This part closes the top of a battery pack that lies in a server's air stream. Datum: x forward from the rear face, y left of centre, z up from the pack's underside, in mm.

- Base: 92 x 72.5 outside, seam at z = 6. A lip inset 0.8 stands 0.7 above the seam as far as x = 88, with a 0.4 ridge that melts in ultrasonic welding; the cover sinks 0.25.
- Cells: three lying across at x = 11.2, 31.2, 51.2, tops at z = 20.9. They must not lift more than 0.5 in a shock.
- A sensing circuit on the cells reaches z = 21.6.
- Nose: passes 3 under the front face, with decks at z = 19 (y = -33.5 to -2.5) and z = 15.5 (to y = 20.5).
- Air: 0.07 l/s enters from the rear and must leave upward, past the cells.
- Height limit 27; UL 94 V-0.
- 20,000 a year.

Air, weld and cells shape this shell. It is injection moulded in PC-ABS V-0 with 1.6 mm walls and 1 degree of draft, and its top is at z = 24 before the weld.

Eight 4.7 mm square vents sit high in the rounded rear edge, 1.7 cm2 in all. They face rearward, so one slide forms that end. Twenty more in the roof, 4.3 cm2, lie in three rows over the grooves beside the cells and need no slide.

A step inside the rim takes the base's lip with 0.2 mm of play. Six small ribs under the roof end 0.55 mm above the cells before welding and 0.3 mm after it, so they catch a lifting cell before the roof meets the circuit.

The front opening follows the nose's two decks, also 0.3 mm clear after the weld. Its sides lean 3 degrees, so that core and cavity shut there without rubbing. The pin gates sit in dimples 0.3 mm deep, which keeps their torn pips from standing proud.

The part in FreeCAD (millimetres):

```python
"""Cover."""

import FreeCAD as App
import Part
from FreeCAD import Vector
from math import radians, tan

WALL = 1.6
RIB = 1
DRAFT = 1
GAP = 0.3
SHUT_OFF, SHUT_LAND = 3, 1  # lean of the edges at which a mould's core shuts on its cavity, and how far it stands out there
CAGE_L, CAGE_W, END_R, EDGE_R = 92, 72.5, 7, 0.6
CAGE_H, SPLIT = 24, 6  # overall height, and the seam over the base
STEP_X, STEP_L, STEP_H = 75.6, 5, 2
REBATE_W, REBATE_H = 1.7, 0.7
VENT, VENT_R, VENT_PITCH = 4.7, 0.7, 8.4
VENT_ROWS = {22: 6, 42: 8, 62: 6}  # x: vents in the row
END_VENTS, END_VENT_Z = 8, 19.7
GATES = [(x, y, z) for x, z in ((10, CAGE_H), (87.3, CAGE_H - STEP_H)) for y in (-32, 32)]  # only the first two are fed
DIMPLE_D, DIMPLE_H, GATE_D = 3.4, 0.3, 1
LIP_IN, LIP_H, LIP_END, LIP_PLAY = 0.8, 0.7, 88, 0.2  # step joint for the ultrasonic weld
DIRECTOR_H = 0.4
SINK = 0.25  # the weld sinks the cover by this and shuts the seam; it stands here on the unmelted director
SADDLE_Y = 20
KEEPER_L, KEEPER_GAP = 4, 0.3  # ribs over the saddles, which meet the cells before the roof meets anything else
NOSE_Y = 20.5
LOW_DECK, HIGH_DECK, DECK_Y, DECK_EDGE = 15.5, 19, -2.5, 0.4
TONGUE_L, TONGUE_Y = 3, -33.5  # the nose's rear, which lies in the cover's mouth, and its near edge
CELL_D = 18.4
CELL_PITCH = 20
CELL_Z = 11.7
CELL_X = [11.2 + k * CELL_PITCH for k in range(3)]
CELL_TOP = CELL_Z + CELL_D / 2
LEAN = tan(radians(DRAFT))


def prism(points, direction):
    return Part.Face(Part.makePolygon(points + points[:1])).extrude(direction)


def cage(inset):
    """The cover as a solid: its outside, or with an inset the room in it."""
    top, low, lean = CAGE_H - inset, CAGE_H - STEP_H - inset, (CAGE_H - SPLIT - inset) * LEAN
    profile = [(inset, SPLIT), (CAGE_L - inset, SPLIT), (CAGE_L - inset - lean, low), (STEP_X + STEP_L - inset / 5, low),
               (STEP_X - inset / 5, top), (inset + lean, top)]
    side = prism([Vector(x, -CAGE_W, z) for x, z in profile], Vector(0, 2 * CAGE_W, 0))
    corner = Vector(inset + lean, 0, top)
    side = side.makeFillet(END_R - inset, [e for e in side.Edges if e.CenterOfMass.distanceToPoint(corner) < 0.01])

    half = CAGE_W / 2 - inset
    half_top = half - CAGE_H * LEAN
    profile = [(-half, SPLIT), (half, SPLIT), (half_top, SPLIT + CAGE_H), (-half_top, SPLIT + CAGE_H)]
    section = prism([Vector(-1, y, z) for y, z in profile], Vector(CAGE_L + 2, 0, 0))

    body = side.common(section)
    edges = []
    for edge in body.Edges:
        c = edge.CenterOfMass
        if abs(c.y) > 1 and c.z > SPLIT + 1 and c.x < CAGE_L - 2 * WALL:
            edges.append(edge)
    return body.makeFillet(EDGE_R, edges)


def cover_outside():
    rebate = Part.makeBox(2 * CAGE_L, 2 * REBATE_W, 2, Vector(-CAGE_L, -CAGE_W / 2 - REBATE_W, CAGE_H - REBATE_H))
    gates = [Vector(x, y, z - DIMPLE_H) for x, y, z in GATES]
    dimples = [Part.makeCone(DIMPLE_D / 2 - DIMPLE_H, DIMPLE_D / 2, DIMPLE_H, p) for p in gates]
    below = Part.makeBox(4 * CAGE_L, 2 * CAGE_W, SPLIT + SINK, Vector(-2 * CAGE_L, -CAGE_W, 0))
    return (
        cage(0)
        .cut(rebate)
        .cut(dimples)
        .fuse([Part.makeCylinder(GATE_D / 2, DIMPLE_H, p) for p in gates])
        .cut(below)
    )


def vent(inset=0):
    """Outline of a vent, about the origin."""
    c = VENT / 2 - VENT_R
    arcs = [
        Part.makeCircle(VENT_R - inset, Vector(x, y, 0), Vector(0, 0, 1), 90 * k, 90 * (k + 1))
        for k, (x, y) in enumerate(((c, c), (-c, c), (-c, -c), (c, -c)))
    ]
    edges = []
    for arc, following in zip(arcs, arcs[1:] + arcs[:1]):
        edges += [arc, Part.makeLine(arc.Vertexes[-1].Point, following.Vertexes[0].Point)]
    return Part.Wire(edges)


def spaced(count):
    return [(k - (count - 1) / 2) * VENT_PITCH for k in range(count)]


def end_vents():
    inner = vent(END_R * tan(radians(DRAFT / 2))).translated(Vector(0, 0, END_R))
    room = Part.makeLoft([vent(), inner], True, True).rotated(Vector(0, 0, 0), Vector(0, 1, 0), 90)
    return [room.translated(Vector(0, y, END_VENT_Z)) for y in spaced(END_VENTS)]


def opening(back, front, near, far, top):
    """The room of an opening, by its sizes at the top. It widens down to the seam."""
    height = top - SPLIT
    spread = height * tan(radians(SHUT_OFF))
    length, width = (front - back) / 2, (far - near) / 2
    wedge = Part.makeWedge(
        -length - spread, 0, -width - spread, -width, -length,
        length + spread, height, width + spread, width, length
    )
    return wedge.rotated(Vector(0, 0, 0), Vector(1, 0, 0), 90).translated(
        Vector((back + front) / 2, (near + far) / 2, SPLIT)
    )


def mouth():
    """In the cover's front, clear of the tongue's two decks so that the weld can close."""
    return [opening(CAGE_L - TONGUE_L, CAGE_L + SHUT_LAND, near, far, deck + GAP + SINK)
            for near, far, deck in ((TONGUE_Y - GAP, DECK_Y + DECK_EDGE, HIGH_DECK), (DECK_Y, NOSE_Y + GAP / 2, LOW_DECK))]


cover = cover_outside()
for room in (cage(WALL), *end_vents(), *mouth()):
    cover = cover.cut(room)

lip_width = CAGE_W - 2 * (LIP_IN - LIP_PLAY)
lip = Part.makeBox(
    LIP_END - LIP_IN + 2 * LIP_PLAY, lip_width, LIP_H + DIRECTOR_H, Vector(LIP_IN - LIP_PLAY, -lip_width / 2, SPLIT)
)
cover = cover.cut(lip)

roof_vent = Part.Face(vent()).extrude(Vector(0, 0, -2 * WALL))
for x, count in VENT_ROWS.items():
    row = [roof_vent.translated(Vector(x, y, CAGE_H)) for y in spaced(count)]
    cover = cover.cut(row)

keepers = [
    Part.makeBox(KEEPER_L, RIB, WALL, Vector(x - KEEPER_L / 2, y - RIB / 2, CELL_TOP + KEEPER_GAP + SINK))
    for x in CELL_X for y in (-SADDLE_Y, SADDLE_Y)
]

result = cover.fuse(keepers).removeSplitter()
Part.show(result)
```
